Turning a front screw on a sheet roller has to lift one end of its bottom roll, and this part turns the screw's push into that lift. It lies in a level 8.5 mm bore entered through an M10 thread; measured from the upright's front face, the screw's tip stands 38 mm in, and the bearing block to be lifted has a 45° ramp whose lowest edge is 109 mm in and 2 mm below the bore's axis. From there the block must rise 2 mm and sink 3.5 mm, carry 2.8 kN, and come back by the roll's weight alone when the screw is backed off. Grease is allowed, and two per machine make 1,200 a year.

A round pin suits a drilled bore, so I saw 8 mm C45 bar to 72 mm, which spans from the screw's tip to the block. Its end is cut at 45° to lie flat on the block's ramp. That gives 1 mm of lift for each 1 mm of push, and the two flats keep the pin from turning.

With 1 mm sheet in the rolls the flats share about 47 mm². The pressure is 2.8 kN × √2 / 47 mm² = 85 MPa. The pin is hardened to 45 HRC, so neither the ramp nor the tail burrs and jams in the bore.

At 45° the roll's weight sends the pin back as long as friction stays below tan 22.5° = 0.41, which grease ensures. The tip is left 1 mm thick instead of sharp. A 1.5 mm slot across the tail lets a screwdriver turn the ramp upright at assembly.

The part in CadQuery (millimetres):

```python
"""Wedge, drawn standing on its tail: z = 0 lies 38 mm in from the upright's front face, Z runs inward along the bore, and +X is up in the machine."""

from math import radians, tan
import cadquery as cq

BASE_W = 170
ROLL_Y = 33
BOTTOM_Z = 205
SLOT_W = 38
GUIDE_H = 46
GUIDE_RAMP = 10
WEDGE_D, WEDGE_Z, WEDGE_ANGLE, WEDGE_TIP = 8, 184, 45, 1  # greased; it lies flat on a like ramp of the block, which keeps it upright
WEDGE_SLOT = 1.5  # in its tail, to turn it upright with a screwdriver as it goes in
PINCH_STUD = 50
KNOB_OFF = 12
FRONT = -BASE_W / 2
RAMP = radians(WEDGE_ANGLE)
RAMP_L = (WEDGE_D - WEDGE_TIP) / tan(RAMP)
WEDGE_Y = FRONT - KNOB_OFF + PINCH_STUD
WEDGE_L = ROLL_Y - SLOT_W / 2 + GUIDE_RAMP - WEDGE_Y + (BOTTOM_Z - GUIDE_H / 2 - (WEDGE_Z - WEDGE_D / 2 + WEDGE_TIP)) / tan(RAMP)

ramp = (
    cq.Workplane("XZ")
    .polyline([(WEDGE_D / 2, WEDGE_L - RAMP_L), (WEDGE_D / 2, WEDGE_L), (WEDGE_TIP - WEDGE_D / 2, WEDGE_L)])
    .close()
    .extrude(WEDGE_D, both=True)
)
slot = cq.Workplane("XY").box(WEDGE_SLOT, 2 * WEDGE_D, WEDGE_SLOT, centered=(True, True, False))

wedge = cq.Workplane("XY").circle(WEDGE_D / 2).extrude(WEDGE_L).cut(ramp).cut(slot)

result = wedge
```
